- Hangs under a toy rover's deck and carries one end of a turning axle.
- Datum: the axle's centre, 17 mm above the floor.
- Above: the deck's underside, 7 mm up. The deck is 2.5 mm thick and has a slot 10 mm long (along the rover) and 2.5 mm wide, centred over the axle.
- Through it: a 2.0 mm steel axle, up to 375 rpm, whose knurled end is 2.1 mm across and has to pass at assembly.
- Outside it: a loose collar, 4.5 mm across, that may rub on its face.
- Load: 6.5 N upward from the wheel when a hand presses on the rover; about 0.3 N in normal running.
- Keep 4 mm clear of the floor.
- Children fit it by hand, without glue. 80,000 a year.

At 0.3 N and 375 rpm a plain hole is bearing enough. Even under the hand the pressure is 6.5 / (2 x 2.5) = 1.3 MPa. So the support is one piece of 2.5 mm plywood, laser-cut, and its thickness is what the slot takes.

The hole is 2.2 mm. That gives the axle 0.2 mm of play and lets the 2.1 mm knurl through. A foot of 5.5 mm radius leaves 4.4 mm of wood round the hole and stays 11.5 mm off the floor.

From the foot the sides run out to a shoulder 24 mm wide. The upward load goes through that shoulder into the deck, and its length stops the support rocking fore and aft. The tab is 10.1 mm long in the 10 mm slot, with 0.3 mm lead-ins, so it grips at its ends. Sideways, only the 2.5 mm thickness holds it upright.

The part in CadQuery (millimetres):

```python
"""Axle support. Origin on the axle."""

from math import acos, cos, degrees, hypot, radians, sin
import cadquery as cq

PLY = 2.5  # thin craft sheet; set to each batch as measured, and slots and supports follow it
TAB = 10  # length of every slot
TAB_GRIP = 0.1  # a tab is this much longer than its slot
TAB_LEAD = 0.3  # lead-in at a tab's corners
WHEEL_R = 17
AXLE_Z = WHEEL_R
BEARING_D = 2.2
DECK_TOP = 26.5
SUPPORT_W, SUPPORT_R = 24, 5.5  # rounded foot
SUPPORT_DROP = DECK_TOP - PLY - AXLE_Z


def tab(x, y, toward, height=PLY):
    """A tab standing on an edge at x, y; toward is its direction in degrees from +y."""
    return (
        cq.Workplane("XY")
        .box(TAB + TAB_GRIP, height, PLY, centered=(True, False, False))
        .edges("|Z and >Y")
        .chamfer(TAB_LEAD)
        .rotate((0, 0, 0), (0, 0, 1), toward)
        .translate((x, y, 0))
    )


def polar(radius, angle):
    return radius * cos(radians(angle)), radius * sin(radians(angle))


corner = (SUPPORT_W / 2, SUPPORT_DROP)
touch = polar(SUPPORT_R, degrees(acos(corner[0] / hypot(*corner)) - acos(SUPPORT_R / hypot(*corner))))
support = (
    cq.Workplane("XY")
    .moveTo(*touch)
    .lineTo(*corner)
    .lineTo(-corner[0], corner[1])
    .lineTo(-touch[0], touch[1])
    .threePointArc((0, -SUPPORT_R), touch)
    .close()
    .moveTo(0, 0)
    .circle(BEARING_D / 2)
    .extrude(PLY)
    .union(tab(0, SUPPORT_DROP, 0))
)

result = support
```
